Two folding arms on each side of a small quadcopter turn between a deck and this part, which closes the hub from above and carries an action camera.

Datum: centre line and pivot axis, y to the tail.
- Pivot sleeves, 4.96 mm, at (±27.5, 0). They pass through, and a clamping cone with a 10.6 mm foot sits over each.
- Lock screws with 3.96 mm shanks at (±21.3, −16). A knock puts up to 295 N sideways on one, which must have almost no play.
- Stop post spigots, 3.1 mm with ends chamfered 0.3 mm, at (±16.7, −7.5), reaching in 1.5 mm, with up to 640 N sideways when folded.
- Two upright nose plates, 2.5 mm thick with inner faces 25 mm apart, each bring a tab 6 mm long and 2.3 mm high from below, centred on y = −34, its outer edges bevelled 0.7 mm.
- The mount for a 0.16 kg camera stands on top, held by M3 screws from below at (±6.8, −30).
- Used outdoors. 300 a year.

The part is a flat plate whose accuracy lies in four bores, so it is milled from 2.5 mm quasi-isotropic 3K carbon fibre laminate and the pivot and lock bores are reamed to 5 and 4 mm. That leaves 0.04 mm of play.

With both rims chamfered 0.3 mm, a lock shank bears on 1.9 mm: 295 / (4 × 1.9) = 39 MPa, which the sheet can take. Spigots that reach in 1.5 mm would bear on only 0.9 mm: 640 N gives 230 MPa, so a hard knock when folded could crush their holes. The posts' designer is therefore asked to make the spigots 0.5 mm longer, at both ends so that a post fits either way up. The upper ones then reach in 2 mm and bear on 1.4 mm: 640 / (3.1 × 1.4) = 147 MPa, which carbon laminate can take. Their holes go right through the plate, so it takes the longer spigots, and these don't stand out of its top face.

The outline keeps at least 6.9 mm from pivot axis to edge, so the cone's 5.3 mm radius is fully supported. 

The tab slots are 2.6 × 6.1 mm, 0.1 mm over the tabs. A round cutter cannot leave square corners, so the inner corners have reliefs, and the tabs can seat against the inner edge. The 2.3 mm tabs stay below the top face, so the camera mount sits flat.

CAD program (CadQuery, mm):

```python
"""Top plate."""

import cadquery as cq


def pairs(*points):
    """Each point and its mirror image across the centre line."""
    return [(side * x, y) for x, y in points for side in (1, -1)]


PLATE_T = 2.5
EDGE = 0.3  # chamfer on routed and turned edges
M3_CLEAR = 3.2
M2_CLEAR = 2.2
BAY = 25
PIVOT = (27.5, 0)
LOCK = (21.3, -16)
POST = (16.7, -7.5)
MOUNT_SCREW = (6.8, -30)  # holds the camera mount from below
PIVOT_BORE = 5
LOCK_BORE = 4
TOP_PLATE = [(8.5, -41.5, 3), (12.9, -44, 1.2), (12.9, -46.3, 0.6), (17.2, -46.3, 1), (21.5, -28.5, 6), (27.8, -20.5, 4),
             (28.7, -14.5, 6), (36.2, 2.6, 3), (28, 12.2, 3), (11, -5, 4)]
TOP_HOLE, TOP_HOLE_D = (0, -10), 4.2
TIE_HOLE = (14, -23)
TOP_WINDOW = (6, 14)  # under the action camera mount
CAGE_W = BAY  # between the inner faces of the nose plates
TOP_TAB = -34
TAB_L = 6
TAB_PLAY, SLOT_R = 0.1, 1.15  # the slots are cut to the measured sheet


def outline(corners):
    """A polygon with a radius at each corner."""
    points = [(x, y) for x, y, r in corners]
    shape = cq.Sketch().polygon(points + points[:1])
    for x, y, r in corners:
        shape = shape.reset().vertices(cq.selectors.NearestToPointSelector((x, y, 0))).fillet(r)
    return shape.reset()


def both_sides(half):
    """The whole outline from its half on +x."""
    return outline(half + [(-x, y, r) for x, y, r in reversed(half)])


def tab_slots(y):
    """Round corners outside, where the nose plates' tabs are bevelled, and cutter reliefs inside."""
    width, length, inside = PLATE_T + TAB_PLAY, TAB_L + TAB_PLAY, (CAGE_W - TAB_PLAY) / 2
    low, high = y - length / 2, y + length / 2
    return (
        cq.Workplane("XY")
        .moveTo(inside, low)
        .hLine(width - SLOT_R)
        .tangentArcPoint((SLOT_R, SLOT_R))
        .vLine(length - 2 * SLOT_R)
        .tangentArcPoint((-SLOT_R, SLOT_R))
        .lineTo(inside, high)
        .threePointArc((inside - SLOT_R, high - SLOT_R), (inside, high - 2 * SLOT_R))
        .lineTo(inside, low + 2 * SLOT_R)
        .threePointArc((inside - SLOT_R, low + SLOT_R), (inside, low))
        .close()
        .extrude(PLATE_T)
        .mirror("YZ", union=True)
    )


window = (
    cq.Workplane("XY")
    .center(0, MOUNT_SCREW[1])
    .rect(*TOP_WINDOW)
    .extrude(PLATE_T)
    .edges("|Z")
    .fillet(2)
)

plate = (
    cq.Workplane("XY")
    .placeSketch(both_sides(TOP_PLATE))
    .extrude(PLATE_T)
    .cut(window)
    .faces("|Z")
    .edges()
    .chamfer(EDGE)
    .cut(tab_slots(TOP_TAB))
)
for place, d in ((PIVOT, PIVOT_BORE), (LOCK, LOCK_BORE), (POST, M3_CLEAR)):
    plate = plate.pushPoints(pairs(place)).circle(d / 2).cutBlind(PLATE_T)
plate = plate.edges("%CIRCLE").filter(lambda e: e.IsClosed()).chamfer(EDGE)
for places, d in ((pairs(MOUNT_SCREW), M3_CLEAR), (pairs(TIE_HOLE), M2_CLEAR), ([TOP_HOLE], TOP_HOLE_D)):
    plate = plate.pushPoints(places).circle(d / 2).cutBlind(PLATE_T)

result = plate
```
